- Backs the thin skins of the right inner wing so that they don't buckle, and sets the wing's shape between two ribs.
- Datum: flat underside z 0; x forward from the trailing edge, y out from the centreline.
- Ribs at y 97 and 560. Chord 318 falls to 303.
- Skins: PC-ABS, 0.9 thick, glue line 0.08; up to 6 MPa of compression along the span.
- Spar: 24 mm tube at x 171.4, z 22.55; the core goes over it from above and must not grip it.
- Leads pass both ribs at x 117 to 143. Aerial leads and hoses pass the inner rib at x 200 to 236.
- Antenna pad: 46 across at x 194, y 394. Probe pad and panel lock: x 214 to 281, from y 511 outward, 22 high.
- Needed: 120 a year.

A solid block would back the skins but weigh too much, so I rout a ladder from rigid foam: thin webs from rib to rib, with a bar 4 mm wide at each end. A router cuts both curved faces and the slots from one block, without a mould.

Web spacing decides the buckling stress. I allow 26 mm at most, save 27 across the spar's slot; elsewhere the webs stand 22 to 25 mm apart and are 3 mm thick. For PC-ABS at 2,300 MPa and a pitch of 23.5 that gives about 3.7 × 2,300 × (0.9 / 23.5)² = 12 MPa, twice the load, and 9 MPa across the spar's slot.

The spar lies in a slot 24.3 wide, open below, so the core drops over it and the tube can slide. Pockets in the underside clear leads, hoses, antenna pad, probe pad and lock. Inside corners have a 6 mm radius, for a stout cutter.

CAD program (CadQuery, mm):

```python
"""Centre core right. Drawn at positive y and mirrored at the end, so the finished core lies from y -97 to y -560."""

import math
import cadquery as cq

BOND = 0.08
ROOT = 94
JOINT = 572
PLAN = [(0, 321, 47), (286, 312, 44.5), (572, 303, 42), (700, 298, 41), (800, 289, 40), (900, 277, 38.3),
        (1000, 260, 36), (1100, 239, 33), (1197, 212, 29.3), (1275, 186, 25.6)]  # y, chord, height
SKIN, CREST, WEDGE, BACK_SLOPE, BELLY_SLOPE = 0.9, 0.3, 80, 0.232, 0.03
TENON = 12
SPAR_X = 172
SPAR_Z = 16.5
CENTRE_SPAR_D = 24
RIB_THICK = 3
CORE_WEB, CORE_PITCH, CORE_NOSE, CORE_END, CORE_CORNER = 3, 26, 10, 4, 6
LEAD_WAY, COAX_WAY = (125, 11), (218, 17)
WING_ANTENNA_X, WING_ANTENNA_Y = 194, 394
PROBE_Y = -525
PROBE_SCREWS = (219, 276)


def steps(a, b, count):
    return [a + (b - a) * k / count for k in range(count + 1)]


def between(rows, at):
    """The row at `at`, on curves that pass through the given rows and never overshoot them."""
    k = min(max(sum(r[0] <= at for r in rows) - 1, 0), len(rows) - 2)

    def slope(i, c):
        p, q = ((rows[j + 1][c] - rows[j][c]) / (rows[j + 1][0] - rows[j][0]) for j in (max(i - 1, 0), min(i, len(rows) - 2)))
        return 2 * p * q / (p + q) if p * q > 0 else 0
    h = rows[k + 1][0] - rows[k][0]
    return [blend(rows[k][c], h * slope(k, c), rows[k + 1][c], h * slope(k + 1, c), (at - rows[k][0]) / h) for c in range(1, len(rows[0]))]


def blend(a, rise_a, b, rise_b, t):
    return (1 + 2 * t) * (1 - t) ** 2 * a + t * (1 - t) ** 2 * rise_a + t * t * (3 - 2 * t) * b + t * t * (t - 1) * rise_b


def curve(points):
    return cq.Edge.makeSpline([cq.Vector(*p) for p in points], parameters=list(range(len(points))))


def outline(a, b):
    """A closed wire: out along the points a, and back along the points b."""
    return cq.Wire.assembleEdges([curve(a), cq.Edge.makeLine(cq.Vector(*a[-1]), cq.Vector(*b[-1])), curve(b[::-1])])


def spot(place, x=0, y=0, z=0):
    return (place * cq.Location((x, y, z))).toTuple()[0]


def foil_z(x, chord, high, side):
    """Height of the upper (1) or lower (-1) surface: round nose, straight back, flat underside."""
    back, crest, wedge = max(chord - x, 0), chord * (1 - CREST), min(WEDGE, 0.38 * chord)
    if side < 0:
        return -(SKIN + BELLY_SLOPE * min(1, 0.4 + high / 45) * x) * (1 - math.exp(-back / 14)) ** 0.5
    slope = min(BACK_SLOPE, 1.2 * high / crest)
    if x <= wedge:
        return SKIN + slope * x
    if x <= crest:
        return blend(SKIN + slope * wedge, slope * (crest - wedge), high, 0, (x - wedge) / (crest - wedge))
    round_nose = (1 - (1 - back / (chord - crest)) ** 2) ** 0.5
    return high * round_nose * (0.75 + 0.25 * round_nose)


def foil(chord, high, side, aft=0.0, inset=0.0, y=0.0):
    """Points from the leading edge to x = aft, `inset` under the surface."""
    points = [(chord - inset, y, 0)]
    for s in steps(0, 1, 22)[1:]:
        x = chord - (chord - aft) * s * s
        z = foil_z(x, chord, high, side)
        slope = math.atan2(abs(z) - abs(foil_z(x + 0.01, chord, high, side)), 0.01)
        points.append((x - inset * math.sin(slope), y, z - side * inset * math.cos(slope)) if s < 1 else (x, y, z - side * inset / math.cos(slope)))
    return points


# On the flat underside: z points into the wing
CORE = cq.Location((0, 0, -SKIN), (0, 1, 0), math.degrees(math.atan(BELLY_SLOPE)))
CORE_SPAN = (ROOT + RIB_THICK + BOND, JOINT - TENON - BOND)
CORE_FLOOR = SKIN + BOND
CORE_BACK = 15


def core_side(y, face):
    """Points of a core's upper (1) or lower (-1) surface from its nose aft; the wing's flat underside is z = 0."""
    return [spot(CORE.inverse, *p) for p in foil(*between(PLAN, y), face, 8, CORE_FLOOR, y)]


def spar_way():
    """The spar's slot: x from and to, and the height of its notches."""
    (x, _, z), half = spot(CORE.inverse, SPAR_X, 0, SPAR_Z), CENTRE_SPAR_D / 2 + 0.15
    return x - half, x + half, z + half


def core_slots():
    """The corners of each slot; those ahead of the spar taper with the wing."""
    (first, last), (aft, fore, _) = CORE_SPAN, spar_way()
    y0, y1 = first + CORE_END, last - CORE_END
    slots = [[(aft, y0), (fore, y0), (fore, y1), (aft, y1)]]
    for start, ends in ((CORE_BACK, (aft - CORE_WEB,) * 2), (fore, [between(PLAN, y)[0] - CORE_NOSE for y in (y0, y1)])):
        count = min(math.ceil((sum(ends) / 2 - start) / CORE_PITCH), int((ends[1] - start) / (CORE_WEB + 2 * CORE_CORNER + 2)))  # none narrower than the cutter
        root, tip = (steps(start, end, count) for end in ends)
        slots += [[(root[k] + CORE_WEB, y0), (root[k + 1], y0), (tip[k + 1], y1), (tip[k] + CORE_WEB, y1)] for k in range(count)]
    return slots


def core_pockets():
    """Notches and pockets in a core's underside: corners, height."""
    (first, last), (aft, fore, high) = CORE_SPAN, spar_way()
    root, tip, lead = (first - 10, first + 25), (last - 25, last + 10), (LEAD_WAY[0] - 8, LEAD_WAY[0] + 18)
    pockets = [(aft, fore, *end, high) for end in (root, tip)]
    # leads and hoses; antenna pad; probe pad
    pockets += [(*lead, *root, 22), (*lead, *tip, 22), (COAX_WAY[0] - 18, COAX_WAY[0] + 18, *root, 30)]
    pockets += [(WING_ANTENNA_X - 25, WING_ANTENNA_X + 25, WING_ANTENNA_Y - 25, WING_ANTENNA_Y + 25, 8)]
    pockets += [(PROBE_SCREWS[0] - 10, PROBE_SCREWS[1] + 9, -PROBE_Y - 20, tip[1], 24)]
    return [([(x0, y0), (x1, y0), (x1, y1), (x0, y1)], height) for x0, x1, y0, y1, height in pockets]


def core_body():
    return cq.Solid.makeLoft([outline(core_side(y, 1), core_side(y, -1)) for y in steps(*CORE_SPAN, 6)])


first, last = CORE_SPAN
trim = cq.Workplane("XY").box(400 - CORE_BACK, last - first + 2, 90, centered=False).translate((CORE_BACK, first - 1, -10))
foam = cq.Workplane(obj=core_body()).intersect(trim)

for rooms, height in [(core_slots(), 80), *(([points], height) for points, height in core_pockets())]:
    sketch = cq.Sketch()
    for points in rooms:
        sketch = sketch.polygon([*points, points[0]])
    sketch = sketch.vertices().fillet(CORE_CORNER).reset()
    foam = foam.cut(cq.Workplane("XY", origin=(0, 0, -5)).placeSketch(sketch).extrude(height + 5))

result = foam.mirror("XZ")
```
